The flat strain wave reducer at a robot's J5 needs a cover on its input side that also carries the outer bearing of its input shaft.

Measure from the reducer's rear face, outward positive. The case is 78 mm across and has a recess 50 mm in diameter and 2 mm deep. Six M4 screws on a 70 mm circle, the first 30° from the belt's direction, go through cover and case into the housing. The shaft is 8 mm and runs in a sealed 688 bearing, 8 by 16 by 5, whose outer ring lies from −1.5 to 3.5. A collar on the shaft holds the bearing from inside. The pulley starts at 6; the belt runs from 8 to 14 and is 25 mm wide over both strands. It pulls the shaft sideways with up to 100 N. One per robot, 200 a year.

Bearing and reducer must share one axis, so the spigot and the bearing seat are turned from 6061 bar. The spigot, 49.96 mm by 1.8 mm, centres in the case's recess. At the recess's full depth of 2 mm it could bottom there within ordinary tolerances and hold the flange off the case; the 0.2 mm left free allows for 0.1 mm on each. The bearing's shoulder lies 3.5 mm outward of the flange's seating face.

The seat is 15.99 mm for a light press fit on the 16 mm ring. It is open toward the reducer and ends in a shoulder with a 13 mm bore. The shoulder stops the bearing moving outward and stays clear of its inner ring; the shaft's collar holds the other side.

The flange covers the whole 78 mm case and is 5 mm thick, which leaves 1 mm under the pulley. The M4 heads reach up beside the belt. At 30° their inner edges lie 14 mm from the centre line and the belt's edge at about 12.5 mm, so they pass. A 100 N side load is small for this section. The six holes are drilled on the mill and the piece is tumbled.

The part in CadQuery (millimetres):

```python
"""Input cap. z = 0 is the spigot's end, 1.8 inside the reducer's rear face; z points outward."""

import cadquery as cq

SLIP = 0.04  # clearance of a pilot, off the shaft
CLEAR = {4: 4.5}

WAVE_FLANGE = 78
WAVE_PCD = 70
WAVE_RECESS = 50
WAVE_RECESS_H = 2
SPIGOT_GAP = 0.2  # from the spigot's end to the recess's floor, so that the flange seats first
SEAT_688 = 15.99

lead = 0.3  # lead-in chamfer
spigot_r = (WAVE_RECESS - SLIP) / 2
spigot_h = WAVE_RECESS_H - SPIGOT_GAP
flange_r = WAVE_FLANGE / 2
length = spigot_h + 5
seat_r = SEAT_688 / 2
seat_h = 5.5 - SPIGOT_GAP
bore_r = 13 / 2

profile = [
    # spigot and flange
    (spigot_r - lead, 0),
    (spigot_r, lead),
    (spigot_r, spigot_h),
    (flange_r - lead, spigot_h),
    (flange_r, spigot_h + lead),
    (flange_r, length - lead),
    (flange_r - lead, length),
    # bore and seat
    (bore_r + lead, length),
    (bore_r, length - lead),
    (bore_r, seat_h + lead),
    (bore_r + lead, seat_h),
    (seat_r, seat_h),
    (seat_r, lead),
    (seat_r + lead, 0),
]

result = (
    cq.Workplane("XZ")
    .polyline(profile)
    .close()
    .revolve(360, (0, 0), (0, 1))
    .faces(">Z")
    .workplane(origin=(0, 0, 0))
    .polarArray(WAVE_PCD / 2, 30, 360, 6)
    .hole(CLEAR[4])
)
```
